- Two jobs in a powered skate's drive: it clamps a wheel's axle against a plate, and on half of the axles a gear pinion runs on it.
- Datum: the plate's inner face; distances run away from it.
- Plate: bore 30 mm, filled by the axle.
- Axle: a plain 23.97 mm seat up to 7.5 mm, a relief to 10.5 mm, then M20 x 1.5 to 23.5 mm.
- Pinion: carried by a needle bearing 30 x 37 x 20 mm at 5 to 25 mm. Its teeth end at 4.5 mm, and a blind floor in it lies at 25 mm.
- Clamp force 45 kN, tightened with 200 N m from the axle's far end while the nut is held.
- Pinion force up to 16 kN, and speed up to 64 rpm, but not both at once.
- Greased case.
- Needed: 1,200 a year.

Needle rollers without an inner ring need a hard, true journal, so the nut is a sleeve with a flange. The sleeve is induction hardened and ground true to the bore. The bearing wants a 30 h6 journal, 29.987 to 30.000 mm, so the sleeve is ground to that and drawn 29.99 mm across. With the 0.03 mm of play that the axle's seat has, it would be 29.97 mm, which is 0.017 mm too small. With the flange it is 24 mm long, which leaves 1 mm to the pinion's floor. 42CrMo4 takes both the hardening and the thread load.

The flange is a hexagon of 46 mm across flats and 4 mm thick, as the pinion leaves 4.5 mm. It presses on the plate outside the 30 mm bore: 45,000 / 1,125 = 40 MPa. It also gives a spanner its hold, but one cut from 4 mm plate: a common one is too thick for the gap between plate and pinion.

A thread alone would let the journal tilt under the pinion's push. The 9 mm next to the plate are therefore bored plain to 24 mm and sit on the axle's ground seat. The M20 x 1.5 thread takes the other 15 mm. Chamfers of 0.5 mm lead the bearing and the axle in.

The model, in FreeCAD:

```python
"""Axle nut. Its hardened sleeve is the pinion's journal on half of the axles.

z = 0 is the sleeve's free end; z runs toward the plate, whose inner face lies at z = 24."""

import math

import FreeCAD as App
import Part
from FreeCAD import Vector

JOURNAL_PLAY = 0.01  # the sleeve is ground to 30 h6, 29.987 to 30.000
AXLE_THREAD = 20
AXLE_PILOT_D = 24
NUT_D, NUT_L, NUT_HEX, NUT_FLANGE_T, NUT_THREAD_L = 30, 24, 46, 4, 15


def rod(d, z0, z1):
    """A round boss, or a bore, from z0 to z1."""
    return Part.makeCylinder(d / 2, z1 - z0, Vector(0, 0, z0))


def rims(part, *wanted):
    """The round edges with the given (diameter, z)."""
    return [e for e in part.Edges if isinstance(e.Curve, Part.Circle) and any(abs(2 * e.Curve.Radius - d) < 1e-3 and abs(e.Curve.Center.z - z) < 1e-3 for d, z in wanted)]


def hexagon(flats, z):
    r = flats / 2 / math.cos(math.radians(30))
    angles = [math.radians(30 + 60 * i) for i in range(6)]
    points = [Vector(r * math.cos(a), r * math.sin(a), z) for a in angles]
    return Part.Face(Part.makePolygon(points + points[:1]))


p = rod(NUT_D - JOURNAL_PLAY, 0, NUT_L)
p = p.fuse(hexagon(NUT_HEX, NUT_L - NUT_FLANGE_T).extrude(Vector(0, 0, NUT_FLANGE_T))).removeSplitter()
p = p.cut(rod(AXLE_THREAD, 0, NUT_L))  # M20 x 1.5
p = p.cut(rod(AXLE_PILOT_D, NUT_THREAD_L, NUT_L))
p = p.makeChamfer(0.5, rims(p, (NUT_D - JOURNAL_PLAY, 0), (AXLE_PILOT_D, NUT_L)))

result = p
Part.show(result)
```
